One pin design serves both axes of an exoskeleton's ankle, 200 pieces a year. It stands fast in a steel yoke arm 20 mm thick with a 25 mm bore; the arm's outer face is the datum. On the inner side, next to the wearer's ankle, nothing may project, and the bore has a recess 34 mm across and 2.5 mm deep. Outward, the pin carries a support washer 25 × 32 × 2 mm against the yoke's face, then two tapered roller bearings with 25 mm bores, from 2 to 17 mm and from 27 to 42 mm, with a spacer between. A lock nut M25 × 1.5, 7 mm thick, clamps them against the yoke. Each step bends the joint with up to 250 Nm, thousands of times a day.

The bending peaks where the pin leaves the yoke. At 25 mm with a 12 mm bore, 250 Nm gives 172 MPa, so I take 42CrMo4 for its fatigue strength. The bore costs only 5% of the bending stiffness and saves about 60 g.

The pin is turned in steps. A head of 33 × 2.5 mm fills the recess flush and takes the nut's pull. The part inside the yoke is 0.04 mm over size for a press fit. From the yoke's face outward the diameter drops to 25.01 mm, a light press fit in the bearings' 25 mm bores; they are pressed on by their inner rings.

The thread starts at 41 mm, 1 mm inside the outer bearing's end, so the nut always reaches the ring before it runs out of thread. The 3 mm relief ahead of the thread lies under that bearing too, which still rests on about 10 of its 15 mm. The pin ends at 50 mm, 1 mm beyond the nut.

The part in FreeCAD (millimetres):

```python
"""Ankle pin. Pressed into the yoke; origin on the yoke's outer face."""

import FreeCAD as App
import Part
from FreeCAD import Vector

LEAD_IN = 0.5
SHAFT_GRIP = 0.01
YOKE_ARM = 20
PIN_HEAD = (33, 2.5)
TAPER_BEARING = (25, 47, 15)
BEARING_SPAN = 40
SPACER = 2


def revolve_z(profile):
    """Revolves corners (r, z)."""
    points = [Vector(r, 0, z) for r, z in profile]
    face = Part.Face(Part.makePolygon(points + points[:1]))
    return face.revolve(Vector(0, 0, 0), Vector(0, 0, 1), 360)


PIN_THREAD = (SPACER + BEARING_SPAN - 1, SPACER + BEARING_SPAN + 8)

d, (start, end), (head, recess) = TAPER_BEARING[0], PIN_THREAD, PIN_HEAD

# Turned profile (diameter, z)
profile = [
    (12, -YOKE_ARM),
    (head - 2 * LEAD_IN, -YOKE_ARM),
    (head, LEAD_IN - YOKE_ARM),
    (head, recess - YOKE_ARM),
    (d + 0.04, recess - YOKE_ARM),
    (d + 0.04, -1),
    (d + SHAFT_GRIP, 0),
    (d + SHAFT_GRIP, start - 4),
    (d, start - 3),
    (d - 2.2, start - 3),
    (d - 2.2, start),
    (d, start),
    (d, end - 1),
    (d - 2, end),
    (12, end),
]

result = revolve_z([(diameter / 2, z) for diameter, z in profile])
Part.show(result)
```
